One bar per phase takes the supply to a heat sink and a bypass contactor: 361 A for hours, 1,264 A for 30 s. 3,000 a year, at low cost.

Datum: the motor end, on the bar's centreline; x toward the supply, y outward. Millimetres:
- supply lug, two 14.3 holes: x 452.55 and 497
- sink below, M10 bolts from above: x 262.5, 325, 370.5
- three 14 mm posts below, M6 screws from above: x 118, 139, 160, y 6.5
- brackets on top, M6: x 300, 411
- card supports, wire holds and a sense lead on top, M4: (34,10) (95,6.5) (186,3.5) (218,10) (229,-10) (243,-5.5) (306,10) (350,0) (390,10) (428,0)

The load bar, with its lug holes at x 19 and 63.45, should share the blank. Stay within 18 mm of the centreline and x 0 to 520; other live bars run alongside. Still air, 40 C.

Every joint lies within 10 mm of one straight line, so the part is a length of flat stock, sawn, drilled and tapped. No bend or weld is needed.

Cost picks aluminium 6101-T6 over copper: for the same resistance it has about half the weight, at a lower price per kilogram. It is tinned, because bare aluminium grows an oxide film that spoils bolted contacts.

The section is 32 x 10: 361 / 320 = 1.13 A/mm2 running, and about 4 A/mm2 for the 30 s of a start, both over the full section. At 32 wide, the 14 mm posts, 6.5 off centre, still seat fully, and the edge stays inside the 18 mm limit. Ten thick gives the M4 and M6 threads ample depth.

The length is 516, which puts the outer lug hole 19 from the end. The load bar's pad at the other end has the same 19, so both start as one blank. M10 bolts get 11 mm holes, the post screws 6.6. Two more 11 mm holes sit at x 19 and 63.45. End edges are broken 0.3.

The part in build123d (millimetres):

```python
"""Line bar."""

from math import copysign
from build123d import *

EDGE_BREAK = 0.3  # on the edges of the two sawn ends
STACK_X = 316.5
SINK_W = 33
BAR_BOLT_AT = (-54, 8.5, 54)  # M10
DISC_H = 14
SIDE_Y = (DISC_H + SINK_W) / 2  # the bar's centreline, from midway between a phase's two bars: load side -, line side +
CONTACTOR_X, CONTACT_PITCH, CONTACT_Y = 139, 21, 30
POST_X = [CONTACTOR_X + i * CONTACT_PITCH for i in (-1, 0, 1)]
CARD_X = 56
PILLAR_AT = {"line": (39, 30), "load": (127, -30)}
REST_AT = {"line": (130, 27), "load": (35, -12)}  # nylon posts under the two free corners
CARD_SPARES = ((40, -29), (127, 34))
BAR_L, BAR_W, BAR_T, BAR_EDGE = 516, 32, 10, 1
NEMA_D, NEMA_PITCH, NEMA_END = 14.3, 44.45, 19  # NEMA CC 1 two-hole pad
LOAD_PAD = (NEMA_END, NEMA_END + NEMA_PITCH)
LINE_PAD = tuple(BAR_L - x for x in LOAD_PAD)
BAR_BOLT_X = [STACK_X + x for x in BAR_BOLT_AT]
BRACKET_X = (300, 411)
SENSE_X, LINK_X = 350, 223  # spare holes for a sense lead and a link
CLIP_X = {"line": (218, 306, 390), "load": (290, 406)}  # P-clips hang two harnesses in the gap between the first two poles
CLIP_Y = 33.5
ANCHOR_AT = {"stack": (0, 34, CLIP_Y, 0), "gate far": (2, 243, -15, -90), "gate branch": (1, 243, -15, -90), "gate loop": (0, 229, 13.5, -105),
             "sense far": (2, 475, -SIDE_Y, 0), "sense near": (1, 475, -SIDE_Y, 0), "sense cross": (1, 428, SIDE_Y, -90),
             "sense hinge": (0, 243, 18, 85)}  # pole, the screw's place on it, turn


def bar_holes(side):
    """(x, y, diameter) of a bus bar's holes; 4 and 6 are tapped."""
    pad, spare, y = (LINE_PAD, LOAD_PAD, SIDE_Y) if side == "line" else (LOAD_PAD, LINE_PAD + (LINK_X,), -SIDE_Y)
    rows = {NEMA_D: pad, 11: [*spare, *BAR_BOLT_X], 6: BRACKET_X, 4: [SENSE_X]}
    card = [(CARD_X + u, v) for u, v in (PILLAR_AT[side], REST_AT[side], CARD_SPARES[0])]
    holds = [(x, copysign(CLIP_Y, y)) for x in CLIP_X[side]] + sorted({at[1:3] for at in ANCHOR_AT.values()})
    return ([(x, 0, d) for d in rows for x in rows[d]] + [(x, copysign(CONTACT_Y, y) - y, 6.6) for x in POST_X]
            + [(x, v - y, 4) for x, v in card + holds if v * y > 0])


side = "line"

with BuildPart() as bar:
    with BuildSketch(Plane.YZ):
        RectangleRounded(BAR_W, BAR_T, BAR_EDGE, align=(Align.CENTER, Align.MIN))
    extrude(amount=BAR_L)
    chamfer(bar.faces().filter_by(Axis.X).edges(), EDGE_BREAK)
    for x, y, d in bar_holes(side):
        with Locations((x, y)):
            Hole(d / 2)

result = bar.part
```
